We need a shaft to carry the drive from a bevel gearbox to a worm jack in a lifting vehicle.

The gearbox and the jack have 18 mm shaft ends that face each other on one line, 386 mm apart. A bought jaw coupling joins the new shaft at each end. Its hub has an 18 H7 bore 25 long, a keyway for a 6 × 6 × 20 key, and a set screw that presses on the key. Each coupling wants 16 mm between the two shaft ends that it joins.

The shaft turns at 1,000 rpm. It normally carries 1.6 N m, or about 3 when the load rocks on two corners, but the motor can put 16 N m into it if a jack jams. It floats between the couplings, with no bearing of its own. Volume: 80 a year.

Length follows from the gap: 386 - 2 × 16 = 354 mm. The rest is a piece of bright C45 bar, 20 mm thick, left as drawn in the middle, turned at both ends and blackened.

Each end is 17.98 in diameter for 26 mm. The 25 mm hub slides on, and the 1 mm step behind it keeps the floating shaft from wandering through the coupling. Small chamfers lead the hubs on.

A round-ended keyway, 6 wide, 20 long and 3.5 deep, starts 5 mm from each end, so the key lies wholly inside the hub, under its set screw. Both keyways face the same way and are milled in one clamping.

The keyed end is the weakest section. Counting only the 14.5 mm core, 16 N m gives 16 × 16,000 / (π × 14.5³) = 27 N/mm², so a jammed jack does not harm the shaft.

CAD program (FreeCAD, mm):

```python
"""Line shaft."""

import FreeCAD as App
import Part
from FreeCAD import Vector

JACK_Y = 530
STUB_END, LINE_D, LINE_BAR = 72, 18, 20
COUPLING_HUB = 25
SHAFT_GAP = 16
LINE_SHAFT_L = JACK_Y - 2 * (STUB_END + SHAFT_GAP)
KEY_W = 6
KEY_L = 20
KEY_DEEP = 3.5
KEY_IN = 15


def lift_shaft_outside(length):
    """(radius, z) along the stepped shaft; every outer corner has a lead-in."""
    seat = COUPLING_HUB + 1
    edge = 0.4
    seat_r, bar_r = (LINE_D - 0.02) / 2, LINE_BAR / 2
    end, shoulder = length / 2, length / 2 - seat
    return [
        (seat_r - edge, -end),
        (seat_r, -end + edge),
        (seat_r, -shoulder),
        (bar_r - edge, -shoulder),
        (bar_r, -shoulder + edge),
        (bar_r, shoulder - edge),
        (bar_r - edge, shoulder),
        (seat_r, shoulder),
        (seat_r, end - edge),
        (seat_r - edge, end),
    ]


def keyway(z):
    """Round-ended key slot along the shaft, centred at z."""
    x = LINE_D / 2 - KEY_DEEP
    r = KEY_W / 2
    low, high = z - KEY_L / 2 + r, z + KEY_L / 2 - r
    outline = Part.Wire([
        Part.LineSegment(Vector(x, r, low), Vector(x, r, high)).toShape(),
        Part.Arc(Vector(x, r, high), Vector(x, 0, high + r), Vector(x, -r, high)).toShape(),
        Part.LineSegment(Vector(x, -r, high), Vector(x, -r, low)).toShape(),
        Part.Arc(Vector(x, -r, low), Vector(x, 0, low - r), Vector(x, r, low)).toShape(),
    ])
    return Part.Face(outline).extrude(Vector(KEY_W, 0, 0))


length = LINE_SHAFT_L

points = [(0, -length / 2)] + lift_shaft_outside(length) + [(0, length / 2)]
points = [Vector(r, 0, z) for r, z in points]
section = Part.Face(Part.makePolygon(points + points[:1]))
shaft = section.revolve(Vector(0, 0, 0), Vector(0, 0, 1), 360)

for s in (-1, 1):
    shaft = shaft.cut(keyway(s * (length / 2 - KEY_IN)))

result = shaft
Part.show(result)
```
